Upper shell for the hand-held control panel of a robotic mower, 20,000 a year. The owner lifts it off the mower and may drop it; otherwise it sits in sun and rain.

Datum: a point in the plane of its face, midway across and 69 mm from the rim nearest the user, x away from the user, y left, z out of the face. The circuit board's top is at z = -7.5, with 2.9 mm screws from behind at (-34, ±99), (25, 42) and (26, -22). These screws also hold the lower shell, which meets this one over a foam seal at z = -11.

The display's glass, 59 x 83, is centred at (-14, 15) and ends flush with the face. A film stuck on the face later covers its edge. The rubber keys are 15 x 14 at (14, 82), 17 x 17 at (-31, 74), 22 x 16 at (-26, -48), and a round one of 42 at (22, -61). The recess in the mower leaves room for 130 x 235 overall. Its front edge lies at about x = 58 on the right but only x = 37 on the left, and the lower shell has the same outline as this one.

Sun and the odd fall point to ASA, moulded with a 2 mm wall. The shell is a shallow tray, 11 mm deep, with sides that lean in by 3 degrees. The lean frees it from the mould. A 3.5 mm radius round the face is kind to the hand and leaves no sharp edge to chip. Inside, that edge has a 1 mm radius. Left sharp, it would thin the wall there from 2 to 1.6 mm, just where a fall lands; the radius keeps 1.9 mm.

The display window is 0.2 mm larger than the glass on each side, a gap narrow enough for the film to bridge. The key openings leave 0.3 mm all round, so the rubber moves freely.

Four bosses reach down to the board at z = -7.5. The same screws clamp board and lower shell against them, so one set closes the foam seal and fixes the electronics. The bosses are only 5.6 mm across, to limit sink marks on the visible face.

The part in build123d (millimetres):

```python
"""Console top."""

import math
from build123d import *

THIN = 2
BOSS = 8.4
SMALL_BOSS = 6
SMALL_PILOT = 2.3
BOARD_T = 1.6
CONSOLE_SEAM = -11
CONSOLE = [(36, 90, 12), (-44, 116, 16), (-69, 40, 200), (-69, -40, 200), (-44, -116, 16), (58, -84, 30), (56, -36, 22), (36, -14, 20)]
DISPLAY_AT = (-14, 15)
DISPLAY = (56, 80)
KEYS = {"left": [(14, 82, 15, 14, 4), (-31, 74, 17, 17, 4)], "right": [(-26, -48, 22, 16, 5), (22, -61, 42, 42, 20)]}  # place, size, corner radius
CONSOLE_BOARD_Z = -9.1
CONSOLE_SCREWS = [(-34, 99), (-34, -99), (25, 42), (26, -22)]


def outline(points, z=0, inset=0):
    """A closed wire through corners (x, y, radius), drawn in by inset."""
    corners = [Vector(p[0], p[1], z) for p in points]
    hand = math.copysign(1, sum(a.X * b.Y - b.X * a.Y for a, b in zip(corners, corners[1:] + corners[:1])))
    bends = []
    for k, corner in enumerate(corners):
        u, v = (corner - corners[k - 1]).normalized(), (corners[(k + 1) % len(corners)] - corner).normalized()
        turn = math.atan2(u.cross(v).Z, u.dot(v))
        inward = Vector(-u.Y - v.Y, u.X + v.X).normalized() * hand
        corner += inward * (inset / math.cos(turn / 2))
        if len(points[k]) < 3 or not points[k][2]:
            bends.append((corner,))
            continue
        convex = math.copysign(1, turn * hand)
        radius = max(points[k][2] - inset * convex, 0.5)
        reach = radius * math.tan(abs(turn) / 2)
        bends.append((corner - u * reach, corner + inward * (convex * radius * (1 / math.cos(turn / 2) - 1)), corner + v * reach))
    edges = []
    for bend, after in zip(bends, bends[1:] + bends[:1]):
        if len(bend) > 1:
            edges.append(Edge.make_three_point_arc(*bend))
        edges.append(Edge.make_line(bend[-1], after[0]))
    return Wire(edges)


def slope(degrees):
    return math.tan(math.radians(degrees))


def prism(points, z0, z1, draft=1, inset=0):
    """The outline at z0, narrowing by the draft toward z1."""
    if not draft:
        return Solid.extrude(Face(outline(points, z0, inset)), (0, 0, z1 - z0))
    foot, top = outline(points, z0, inset), outline(points, z1, inset + abs(z1 - z0) * slope(draft))
    sides = [Face(Wire.make_polygon([a @ 0, a @ 1, b @ 1, b @ 0])) if a.geom_type == GeomType.LINE else Face.make_surface_from_curves(a, b) for a, b in zip(foot.edges(), top.edges())]
    return Solid(Shell([Face(foot), *sides, Face(top)]))


def oblong(x, y, length, width, radius=0):
    return [(x + i * length / 2, y + j * width / 2, radius) for i, j in ((1, 1), (-1, 1), (-1, -1), (1, -1))]


def peg(x, y, z0, z1, d, draft=1):
    """A round boss or hole of diameter d at z0, narrowing by the draft toward z1."""
    foot, height = Plane((x, y, z0), z_dir=(0, 0, z1 - z0)), abs(z1 - z0)
    return Solid.make_cone(d / 2, d / 2 - height * slope(draft), height, foot) if draft else Solid.make_cylinder(d / 2, height, foot)


def boss(x, y, tip, root, d=BOSS):
    """A screw boss of diameter d at its tip."""
    return peg(x, y, tip, root, d, -0.5)


def hole(x, y, z0, z1, d):
    return peg(x, y, z0, z1, d, 0)


CONSOLE_BOARD_TOP = CONSOLE_BOARD_Z + BOARD_T


def key_block(key, z0, z1, inset=0, draft=0):
    x, y, length, width, radius = key
    return peg(x, y, z0, z1, length - 2 * inset, draft) if radius > length / 2 - 2 else prism(oblong(x, y, length, width, radius), z0, z1, draft, inset)


with BuildPart() as room:
    add(prism(CONSOLE, CONSOLE_SEAM, -THIN, 3, THIN + 0.2))
    fillet(room.edges().group_by(Axis.Z)[-1], 1)  # keeps the wall 1.9 thick under the outer radius

with BuildPart() as shell:
    add(prism(CONSOLE, CONSOLE_SEAM, 0, 3))
    fillet(shell.edges().group_by(Axis.Z)[-1], 3.5)
    add(room.part, mode=Mode.SUBTRACT)
    add([boss(x, y, CONSOLE_BOARD_TOP, -THIN, SMALL_BOSS - 0.4) for x, y in CONSOLE_SCREWS])
    add([hole(x, y, CONSOLE_BOARD_TOP, -1, SMALL_PILOT) for x, y in CONSOLE_SCREWS], mode=Mode.SUBTRACT)
    add(prism(oblong(*DISPLAY_AT, DISPLAY[0] + 3.4, DISPLAY[1] + 3.4, 1), -THIN, 0, 0), mode=Mode.SUBTRACT)
    add([key_block(key, -THIN, 0, -0.3) for keys in KEYS.values() for key in keys], mode=Mode.SUBTRACT)

result = shell.part
```
